- Top of a hand-held pressure sprayer: closes the bottle, carries pump, valve and lance, and is the handle. 100,000 a year.
- Heights from the lower edge of the collar round the bottle's neck, distances from the bottle's axis, in mm.
- Bottle neck: square thread 55 x 4 from 12 up; lip squeezes a 2 mm gasket against 31.
- Pump, 3.5 behind: square thread 27 x 2.5, seal face 31, 5 mm rod; knob stops at 73 with 170 N.
- Dip tube: 6 mm, 18 ahead.
- Valve, level at 54: 6 mm tail bore, seat 26 ahead, 42 N spring on a 15.7 mm retainer at 46.
- Lance: 16.1 mm pilot with a 16 x 1.5 O-ring, flange at 67 with 64 fine radial teeth, nut thread 25 x 2.5.
- Lever: 17 wide, 3 x 22 pin 17.5 ahead at 66.5, swings 13°.
- Relief valve, 7 ahead, 14.5 aside: 4 mm ball, 6 mm plug.
- 3 bar, at most 4; cleaners and oils; no unscrewing moulds.

So many interfaces in one body call for a moulding, and PP stands up to the liquids. Solid plastic between the bores would sink and warp, so I core the tower from below and leave the pump's socket, the riser and the valve bores standing in the hollow, with walls of 1.5 to 3 mm.

Neck and pump need inside threads. Without unscrewing cores I mill both grooves after moulding, each ending blind in the cutter's round. The spout's thread is outside, so the mould forms it, with 1° of taper.

The handle runs back and then down behind the bottle. The grip is open at the back, with five ribs across it, 1.7 to 2.2 mm thick at their open edge and up to 2.8 mm at the root. The lever lies in an 18.2 mm trough, where a rib stops it at 13°. Its pin hole is blind on one side, so the pin is pressed in to a fixed depth.

In the spout, four ribs guide the stem's head, and their ends stop the retainer at 46 mm. The relief valve blows off sideways through a 2.5 mm hole.

The model, in CadQuery:

```python
"""Head."""

import math
import cadquery as cq

DRAFT = 1
SLOPE = math.tan(math.radians(DRAFT))
THREAD_FLANK = 25
SQUARE_FLANK, SQUARE_PLAY, GROOVE_RISE, GROOVE_TURNS, GROOVE_END_D = 6, 0.5, 0.2, 5, (20, 14)
NECK_D = 55
NECK_PITCH = 4
NECK_CREST, NECK_START = 1.8, 12
GASKET_T = 2
GASKET_SQUEEZE = 0.4
COLLAR_R, COLLAR_H, COLLAR_EDGE = 30.3, 35, 3
TOWER_R, TOWER_TOP_R, HEAD_H, TOWER_EDGE, TOWER_CROWN = 24, 21, 70, 1, 1
BLOCK_X, BLOCK_W = -24, 25
HANDLE = [(12, 70), (86.5, 60.5, 13), (109, -43, 20), (104.5, -57.5, 5), (96.5, -57.5, 5), (65.5, 31, 3), (12, 35)]
HANDLE_W, HANDLE_LEAN, HANDLE_EDGE = 24, 1.5, 4
GUSSET_FOOT, GUSSET_TIP, GUSSET_T, GUSSET_RIM = (-29, 33), (-48, 43), 2.5, (6, 2.2)
SPOUT_Z, SPOUT_D, SPOUT_END = 54, 22.6, 67
SPOUT_THREAD_D, SPOUT_PITCH, SPOUT_START, SPOUT_TURNS, SPOUT_CREST = 25, 2.5, 49.5, 6.5, 0.7
PUMP_X = 3.5
HEAD_WALL, ROOF_Z, MOUTH_D, MOUTH_H, COLLAR_BORE = 2.1, 31, 55.8, 11, 52.8
SOCKET_D = 27
SOCKET_PITCH = 2.5
SOCKET_CREST = 0.9
SOCKET_BORE = 25.3
SLEEVE_R = 15.5
DECK_Z, DECK_W, BARREL_W, WELL_R, WELL_Z = 54, 22.6, 11.2, 12, 58
GUIDE_D, GUIDE_BORE, GUIDE_LAND, GUIDE_FOOT, GUIDE_TOP = 10, 5.3, 8, 45, 73
TUBE_X, TUBE_SOCKET, RISER_D, RISER_BORE, PORT_X, PORT_D = -18, 12, 9, 4.8, -18.6, 3
TROUGH_W, TROUGH_FLOOR = 18.2, [(-24.5, 61), (21.6, 56), (23.5, 36.7), (66, 33.7), (84, 33.4)]
GRIP_FLOOR = [(87, 48), (86.5, 32), (68, 32), (98.5, -54.5), (121, -54.5), (121, 48)]
GRIP_W, GRIP_RIBS, GRIP_RIB_Z, GRIP_RIB_PITCH, GRIP_RIB_T = (18.2, 12.2), 5, 32, 17.5, 1.2
STOP_AT, STOP_T = 69.5, 2.5
PIT_X, PIT_W, PIT_Z = (-10.7, -2), 6, 49.3
PIN_D = 3
PIN_L = 22
PIN_GRIP = 0.1
PIN_WALL = 2.2
RELIEF_AT, RELIEF_FOOT, RELIEF_BOSS_D, RELIEF_BORE, INLET_D, INLET_L, OUTLET_D, OUTLET_Z = (-7, 14.5), 48.5, 8.6, 4.6, 2, 2, 2.5, 57
PLUG_D, PLUG_L = 6, 5
PLUG_Z = HEAD_H - PLUG_L
TAIL_BORE, TAIL_END, THROAT_D, SEAT_AT, SEAT_D = 6, 16.5, 7.5, 26, 11
CHAMBER_D, PILOT_BORE, SPOUT_SEAL_D, SPOUT_SEAL_L, SPOUT_LEAD_IN = 14.8, 16.4, 18.6, 2.3, 0.4
BORE_RIBS, BORE_RIB_R, BORE_RIB_W = 4, 6.6, 2
RETAINER_AT = 46
RETAINER_D = 15.7
RETAINER_L = 6.5
PIVOT = (-17.5, 66.5)
LEVER_UNDER = [(95, 10), (63, 6.7, 40), (40, -1, 30), (14, -4), (-10, -4)]
LEVER_SWING = 13
ARM_FLARE = 14
FACE_TEETH, FACE_TOOTH, FACE_TOOTH_L = 64, 0.5, 1.6
CYLINDER_START = 3
CYLINDER_Z = ROOF_Z - GASKET_T + GASKET_SQUEEZE
TUBE_D = 6
TUBE_GRIP = 0.1
TUBE_BITE = 0.1
SPOUT = cq.Plane(origin=(0, 0, SPOUT_Z), xDir=(0, 0, 1), normal=(-1, 0, 0))


def profile(*corners):
    """An outline in the XZ plane; a third number rounds that corner."""
    wire = cq.Wire.makePolygon([cq.Vector(corner[0], 0, corner[1]) for corner in corners], close=True)
    for x, z, *radius in corners:
        if radius:
            nearest = cq.selectors.NearestToPointSelector((x, 0, z)).filter(wire.Vertices())
            wire = wire.fillet2D(radius[0], nearest)
    return cq.Workplane("XZ").newObject([wire]).toPending()


def slab(face, width, z, lean, taper=0):
    """The outline drawn out along Y: so wide at height z, with sides that lean outward above it."""
    part = face.extrude(width / 2 + 3, both=True, taper=taper)
    box = part.val().BoundingBox()
    low, high = box.zmin - 1, box.zmax + 1
    low_y, high_y = [width / 2 + (end - z) * math.tan(math.radians(lean)) for end in (low, high)]
    sides = (
        cq.Workplane("YZ", origin=(box.xmin - 1, 0, 0))
        .polyline([(-low_y, low), (low_y, low), (high_y, high), (-high_y, high)])
        .close()
        .extrude(box.xlen + 2)
    )
    return part.intersect(sides)


def cone(x, z, foot_r, top_r, top_z):
    """An upright cone over (x, 0), from height z to top_z."""
    return cq.Workplane(obj=cq.Solid.makeCone(foot_r, top_r, top_z - z, cq.Vector(x, 0, z), cq.Vector(0, 0, 1)))


def on_spout(part, distance=0):
    """The part moved from the origin to the spout's axis, so far along it."""
    return cq.Workplane(obj=part.val().moved(cq.Location(SPOUT) * cq.Location((0, 0, distance))))


def helix(root_d, tip_d, pitch, turns, tip_w, flank=THREAD_FLANK, taper=DRAFT):
    """A right-hand trapezoid ridge about Z that starts on +X at z = 0, with its root sunk a little."""
    root = root_d / 2 + math.copysign(0.3, root_d - tip_d)
    half = tip_w / 2 + abs(tip_d / 2 - root) * math.tan(math.radians(flank))
    slant = pitch * turns / math.cos(math.radians(taper))
    path = cq.Wire.makeHelix(pitch, slant, root, angle=-taper if taper else 360.0)
    return profile(
        (root, -half), (tip_d / 2, -tip_w / 2), (tip_d / 2 - 0.05 * taper, tip_w / 2), (root, half)
    ).sweep(path, isFrenet=True)


def square_thread(root_d, d, pitch, turns, crest):
    return helix(root_d, d, pitch, turns, crest, SQUARE_FLANK, 0)


def square_groove(bore, d, pitch, crest, end_d):
    """The groove for a square thread that starts at z = 0. It begins a turn earlier, and ends blind in its cutter's round."""
    start = GROOVE_RISE - pitch
    end = (
        cq.Workplane()
        .cylinder(crest + SQUARE_PLAY + 0.1, end_d / 2 + 0.05)
        .translate(((d + SQUARE_PLAY - end_d) / 2, 0, start + GROOVE_TURNS * pitch))
    )
    return (
        square_thread(bore, d + SQUARE_PLAY, pitch, GROOVE_TURNS, crest + SQUARE_PLAY)
        .translate((0, 0, start))
        .union(end)
    )


def pressed(x, z):
    """Where a point of the lever lies in the head when the lever is held down."""
    swing = math.radians(-LEVER_SWING)
    return (PIVOT[0] + x * math.cos(swing) - z * math.sin(swing),
            PIVOT[1] + x * math.sin(swing) + z * math.cos(swing))


def head_outside():
    """Collar, tower, front block, handle, spout and gusset, before they are cored."""
    handle = slab(profile(*HANDLE), HANDLE_W, HEAD_H, HANDLE_LEAN, taper=2)
    handle = handle.faces("<Y or >Y").edges().fillet(HANDLE_EDGE)
    tower = profile((0, 0), (COLLAR_R, 0), (COLLAR_R - 0.3, COLLAR_H - 0.5, COLLAR_EDGE), (TOWER_R, COLLAR_H + 0.2),
                    (TOWER_TOP_R, HEAD_H, TOWER_EDGE), (0, HEAD_H + TOWER_CROWN)).revolve()
    block = profile((BLOCK_X, ROOF_Z), (0, ROOF_Z), (0, HEAD_H), (BLOCK_X, HEAD_H, 2)).extrude(
        BLOCK_W / 2, both=True, taper=DRAFT)
    guide = cq.Workplane(origin=(PUMP_X, 0, DECK_Z)).circle(GUIDE_D / 2 + 1).extrude(GUIDE_TOP - DECK_Z)
    spout = cq.Workplane(SPOUT).circle(SPOUT_D / 2).extrude(SPOUT_END)
    thread = helix(SPOUT_D, SPOUT_THREAD_D, SPOUT_PITCH, SPOUT_TURNS, SPOUT_CREST)
    (x0, z0), (x1, z1), (rim_w, rim_t) = GUSSET_FOOT, GUSSET_TIP, GUSSET_RIM
    gusset = profile((x0, z0), (-TOWER_TOP_R, z0), (-TOWER_TOP_R, z1 + 1), (x1 + 2, z1 + 1)).extrude(GUSSET_T / 2, both=True)
    rim = profile((x0, z0), (x0 + 2 * rim_t, z0), (x1, z1 + rim_t), (x1 - 2, z1 + 1)).extrude(
        rim_w / 2, both=True, taper=DRAFT)
    return (
        tower.union(block)
        .union(handle)
        .union(guide)
        .union(spout)
        .union(on_spout(thread, SPOUT_START))
        .union(gusset)
        .union(rim)
    )


def tube_socket(depth):
    """The room for the dip tube's end, with a lead-in at z = 0 and a ring that bites into the tube."""
    r, ring = (TUBE_D - TUBE_GRIP) / 2, depth - 1.5
    return profile((0, 0), (TUBE_D / 2 + 0.1, 0), (r, 0.8), (r, ring - 1), (r - TUBE_BITE, ring), (r, ring + 0.5), (r, depth),
                   (0, depth)).revolve()


def collar_core():
    """The room under the head: collar, cylinder socket, the moat round the socket, and the riser."""
    top, front = HEAD_H - HEAD_WALL, BLOCK_X + HEAD_WALL
    barrel_z, pin_x, pin_z = SPOUT_Z - BARREL_W / 2, PIVOT[0] + PIN_D / 2 + PIN_WALL, PIVOT[1] - PIN_D / 2 - PIN_WALL
    core = profile((0, ROOF_Z), (TOWER_R + 0.35 - HEAD_WALL, ROOF_Z), (TOWER_TOP_R + 0.2 - HEAD_WALL, top), (0, top)).revolve()
    core = core.union(slab(profile((front, ROOF_Z), (0, ROOF_Z), (0, DECK_Z), (front + 0.5, DECK_Z)), TROUGH_W, ROOF_Z, -DRAFT))
    # What stays standing in the moat: the socket's sleeve, the riser, both valves, the lever's trough and its pin's bosses
    core = core.cut(cone(PUMP_X, ROOF_Z, SLEEVE_R, SLEEVE_R + 0.45, top))
    core = core.cut(cone(TUBE_X, ROOF_Z, RISER_D / 2, RISER_D / 2 + 0.3, barrel_z))
    core = core.cut(
        cq.Workplane(origin=(*RELIEF_AT, RELIEF_FOOT))
        .slot2D(2 * RELIEF_BOSS_D, RELIEF_BOSS_D, math.degrees(math.atan2(RELIEF_AT[1], RELIEF_AT[0])))
        .extrude(top - RELIEF_FOOT, taper=-DRAFT)
    )
    for back, z, width in ((0, barrel_z, BARREL_W), (TOWER_R, DECK_Z, DECK_W)):
        core = core.cut(slab(profile((BLOCK_X, z), (back, z), (back, top), (BLOCK_X, top)), width, z, DRAFT))
    core = core.cut(
        profile((BLOCK_X, pin_z), (pin_x, pin_z), (pin_x + 0.2, top), (BLOCK_X, top)).extrude(TOWER_R, both=True))
    # The socket, with the rod's guide hanging into it
    socket = profile((0, ROOF_Z), (SOCKET_D / 2 + 0.3, ROOF_Z), (SOCKET_BORE / 2 + 0.25, ROOF_Z + 1), (SOCKET_BORE / 2, DECK_Z),
                     (GUIDE_D / 2 + 0.2, DECK_Z), (GUIDE_D / 2, GUIDE_FOOT), (GUIDE_BORE / 2 + 0.4, GUIDE_FOOT),
                     (GUIDE_BORE / 2, GUIDE_TOP - GUIDE_LAND), (0, GUIDE_TOP - GUIDE_LAND)).revolve()
    mouth = profile((0, 0), (MOUTH_D / 2 + MOUTH_H * SLOPE, 0), (MOUTH_D / 2, MOUTH_H), (COLLAR_BORE / 2 + 0.2, MOUTH_H + 1),
                    (COLLAR_BORE / 2, ROOF_Z), (0, ROOF_Z)).revolve()
    return (
        core.union(socket.translate((PUMP_X, 0, 0)))
        .union(tube_socket(TUBE_SOCKET).translate((TUBE_X, 0, ROOF_Z)))
        .union(cone(TUBE_X, ROOF_Z, RISER_BORE / 2 + 0.3, RISER_BORE / 2, barrel_z))
        .union(cone(PORT_X, ROOF_Z, PORT_D / 2 + 0.3, PORT_D / 2, SPOUT_Z))
        .union(mouth)
    )


def face_teeth(length):
    """Fine radial vees between the lance's flange and the spout's end. They mesh at every 5.6°, and keep the lance from turning."""
    tooth = cq.Workplane().box(length, FACE_TOOTH, FACE_TOOTH).rotate((0, 0, 0), (1, 0, 0), 45).val()
    return (
        cq.Workplane()
        .polarArray((SPOUT_SEAL_D + SPOUT_D) / 4, 0, 360, FACE_TEETH)
        .eachpoint(lambda loc: tooth.moved(loc))
    )


def spout_core():
    """Tail bore, throat, seat cone, chamber, the retainer's seat, the bore for the lance's pilot and its ring's recess."""
    seal_at, seat_l = SPOUT_END - SPOUT_SEAL_L, (SEAT_D - THROAT_D) / 2
    grip_r, grip_end = (RETAINER_D - PIN_GRIP) / 2, RETAINER_AT + RETAINER_L
    core = profile((0, -PIT_X[0] - 1), (TAIL_BORE / 2, -PIT_X[0] - 1), (TAIL_BORE / 2, TAIL_END),
                   (THROAT_D / 2 - 0.12, TAIL_END + 1.5), (THROAT_D / 2, SEAT_AT - seat_l), (SEAT_D / 2, SEAT_AT),
                   (CHAMBER_D / 2, SEAT_AT), (grip_r, RETAINER_AT), (grip_r, grip_end), (PILOT_BORE / 2 - 0.2, grip_end + 1),
                   (PILOT_BORE / 2, seal_at), (SPOUT_SEAL_D / 2, seal_at), (SPOUT_SEAL_D / 2, SPOUT_END - SPOUT_LEAD_IN),
                   (SPOUT_SEAL_D / 2 + SPOUT_LEAD_IN, SPOUT_END), (0, SPOUT_END)).revolve()
    # Ribs guide the stem's head, and their ends stop the retainer
    rib = slab(profile((BORE_RIB_R - 0.4, SEAT_AT), (SPOUT_D / 2, SEAT_AT), (SPOUT_D / 2, RETAINER_AT), (BORE_RIB_R, RETAINER_AT)),
               BORE_RIB_W, RETAINER_AT, -DRAFT)
    for k in range(BORE_RIBS):
        core = core.cut(rib.rotate((0, 0, 0), (0, 0, 1), k * 360 / BORE_RIBS))
    core = core.union(face_teeth(FACE_TOOTH_L + 0.6).translate((0, 0, SPOUT_END)))
    return on_spout(core)


def relief_core():
    """The safety valve's inlet, seat and chamber, and the step that its plug is pressed home on."""
    r, seat_z, grip_r, sky = RELIEF_BORE / 2, RELIEF_FOOT + INLET_L, (PLUG_D - PIN_GRIP) / 2, HEAD_H + 15
    core = profile((0, RELIEF_FOOT), (INLET_D / 2, RELIEF_FOOT), (INLET_D / 2, seat_z), (r, seat_z + r - INLET_D / 2),
                   (r + 0.2, PLUG_Z), (grip_r, PLUG_Z), (grip_r, sky), (0, sky)).revolve()
    return core.translate((*RELIEF_AT, 0))


def trough_core():
    """The lever's trough with its stop rib, the pit for its arm, and the rod's bore."""
    sky, (front, pit_top), back = HEAD_H + 15, TROUGH_FLOOR[0], TROUGH_FLOOR[-1][0]
    (x0, z0), (x1, z1) = LEVER_UNDER[1][:2], LEVER_UNDER[0]
    a, b = [pressed(x, z0 + (x - x0) * (z1 - z0) / (x1 - x0)) for x in (STOP_AT, STOP_AT + STOP_T)]
    trough = slab(profile((front - 0.5, sky), *TROUGH_FLOOR, (back + 1, sky)), TROUGH_W, HEAD_H, HANDLE_LEAN)
    stop = profile(a, b, (b[0] + 0.5, ROOF_Z), (a[0] - 0.5, ROOF_Z)).extrude(HANDLE_W, both=True)
    rod_bore = cq.Workplane(origin=(PUMP_X, 0, GUIDE_TOP - GUIDE_LAND)).circle(GUIDE_BORE / 2).extrude(GUIDE_LAND)
    pit = slab(profile((PIT_X[0], PIT_Z), (PIT_X[1] - 0.2, PIT_Z), (PIT_X[1], pit_top), (PIT_X[0] - 0.3, pit_top)),
               PIT_W, PIT_Z, ARM_FLARE)
    return (
        trough.cut(stop)
        .union(cone(PUMP_X, WELL_Z, WELL_R, WELL_R + 0.5, sky))
        .cut(cone(PUMP_X, DECK_Z, GUIDE_D / 2 + 0.2, GUIDE_D / 2 - 0.1, GUIDE_TOP))
        .union(rod_bore)
        .union(pit)
    )


def grip_core():
    """Pockets between ribs in the back of the grip."""
    (floor_x, _), (_, bottom), (back, top) = GRIP_FLOOR[2], GRIP_FLOOR[3], GRIP_FLOOR[-1]
    pockets = (
        cq.Sketch()
        .polygon([(-GRIP_W[0] / 2, top), (-GRIP_W[1] / 2, bottom), (GRIP_W[1] / 2, bottom), (GRIP_W[0] / 2, top),
                  (-GRIP_W[0] / 2, top)])
        .push([(0, GRIP_RIB_Z - k * GRIP_RIB_PITCH) for k in range(GRIP_RIBS)])
        .rect(HANDLE_W, GRIP_RIB_T, mode="s")
        .reset()
    )
    return (
        cq.Workplane(cq.Plane(origin=(back, 0, 0), xDir=(0, -1, 0), normal=(-1, 0, 0)))
        .placeSketch(pockets)
        .extrude(back - floor_x, taper=DRAFT)
        .intersect(profile(*GRIP_FLOOR).extrude(HANDLE_W, both=True))
    )


def pin_core():
    """The lever pin's hole: open on the far side, blind on the near side."""
    return (
        cq.Workplane("XZ", origin=(PIVOT[0], -PIN_L / 2, PIVOT[1]))
        .circle((PIN_D - PIN_GRIP) / 2)
        .extrude(-2 * COLLAR_R)
    )


def head_moulding():
    head = head_outside()
    for core in (collar_core(), spout_core(), relief_core(), trough_core(), grip_core(), pin_core()):
        head = head.cut(core)
    # The safety valve blows off to the far side
    outlet = cq.Workplane("XZ", origin=(*RELIEF_AT, OUTLET_Z)).circle(OUTLET_D / 2).extrude(-TOWER_R)
    return head.cut(outlet)


neck_groove = square_groove(COLLAR_BORE, NECK_D, NECK_PITCH, NECK_CREST, GROOVE_END_D[0])
socket_groove = square_groove(SOCKET_BORE, SOCKET_D, SOCKET_PITCH, SOCKET_CREST, GROOVE_END_D[1])

result = (
    head_moulding()
    .cut(neck_groove.translate((0, 0, NECK_START)))
    .cut(socket_groove.translate((PUMP_X, 0, CYLINDER_Z + CYLINDER_START)))
)
```
